The upper end of each lift cylinder in an autonomous forklift is strapped back against a flat steel bulkhead, and something must fill the gap so that the cylinder neither rattles nor is forced out of line. Taking the bulkhead's face as zero, the cylinder's axis is 54 mm away and its collar is 63 mm in diameter. The strap is 26 mm high, and its legs pass 63 mm apart on both sides of the collar. The cylinder moves only slightly as the mast flexes, and hydraulic oil may run down it. For two cylinders on each of 300 trucks, 600 are needed yearly.

The gap between bulkhead and collar is 54 - 31.5 = 22.5 mm. A rubber block can take up its tolerance and still give when the mast flexes. NBR withstands the oil.

The block is cut from 20 mm sheet, which lies within the strap's 26 mm height. It is 44 mm wide, so it has 9.5 mm to each leg of the strap and room to bulge.

Its front is hollowed to the collar's own radius, 31.5 mm, and the horns on both sides keep the collar centred. The hollow is set 3 mm forward: the rubber is 25.5 mm thick in the middle and is squeezed to 22.5 mm, or by 12 %, as the strap is tightened. The whole shape is one flat outline, so a water jet cuts it without a die. A laser would char rubber this thick and give off poisonous fumes.

CAD program (CadQuery, mm):

```python
"""Cylinder pad, drawn about the cylinder's axis: the bulkhead's face lies at x = -54 and the pad's underside at z = 0."""

import cadquery as cq

BACK_X = -130
CYLINDER_X = -76
COLLAR_D = 63
PAD_T = 20
PAD_SQUEEZE = 3

pad = (
    cq.Workplane("XY")
    .polyline([
        (BACK_X - CYLINDER_X, 22),
        (PAD_SQUEEZE - 18, 22),
        (PAD_SQUEEZE - 18, -22),
        (BACK_X - CYLINDER_X, -22),
    ])
    .close()
    .extrude(PAD_T)
)
collar = cq.Workplane("XY").center(PAD_SQUEEZE, 0).circle(COLLAR_D / 2).extrude(PAD_T)

result = pad.cut(collar)
```
